- End piece behind the handle ball of a floor lamp: it locks the ball on its stud and covers the stud's end.
- Datum: a flat of Ø9.4 on the Ø45 steel ball. An M6 stud stands 6.5 mm out of it, square to the flat.
- The ball is itself screwed onto the stud, over the same end but by a thread in its far side, so this part must pull against it.
- Hands slide over it at every height change; no sharp edge or open thread may show.
- It is tightened once, at assembly. Nothing else is near it.
- Dry rooms; it is seen beside the gloss-coated ball. 3,000 a year.

To lock the ball, the part has to work as a jam nut, and to cover the stud it has to be closed. A small ball-shaped cap nut does both. It is never welded or brazed, so I turn it from free-cutting steel, 11SMnPb30, in two set-ups.

The ball is Ø14. A Ø9.5 neck gives it a flat seat that matches the flat on the handle, and the whole piece is 13.5 mm long. The M6 thread is 8 mm deep, 1.5 mm more than the stud's end needs, so the seat touches before the stud bottoms. The drill goes two pitches deeper for the tap and still leaves 2 mm of steel at the tip. Powder coat covers the outside, with the thread and the seat masked, so that steel bears on steel.

CAD program (CadQuery, mm):

```python
"""Finial."""

from math import radians, sqrt, tan
import cadquery as cq

FINIAL_D, FINIAL_NECK, FINIAL_CENTRE = 14, 9.5, 6.5
ROD_D = 6
ROD_PITCH = 1
FINIAL_TAP = 8


def slope(angle):
    return tan(radians(angle))


def drilled(d, depth):
    """A blind hole with its drill point, going up from the XY plane."""
    return (
        cq.Workplane("XZ")
        .polyline([(0, 0), (0, depth + d / 2 * slope(31)), (d / 2, depth), (d / 2, 0)])
        .close()
        .revolve(360, (0, 0, 0), (0, 1, 0))
    )


def tapped(d, pitch, depth):
    """A blind thread, drilled two pitches deeper than it is tapped."""
    return drilled(d - pitch, depth + 2 * pitch).union(
        cq.Workplane("XY").circle(d / 2).extrude(depth)
    )


# Height at which the neck runs into the ball
neck_top = FINIAL_CENTRE - sqrt((FINIAL_D / 2) ** 2 - (FINIAL_NECK / 2) ** 2)

result = (
    cq.Workplane("XZ")
    .moveTo(0, 0)
    .lineTo(FINIAL_NECK / 2, 0)
    .lineTo(FINIAL_NECK / 2, neck_top)
    .threePointArc((FINIAL_D / 2, FINIAL_CENTRE), (0, FINIAL_CENTRE + FINIAL_D / 2))
    .close()
    .revolve(360, (0, 0, 0), (0, 1, 0))
    .cut(tapped(ROD_D, ROD_PITCH, FINIAL_TAP))
)
```
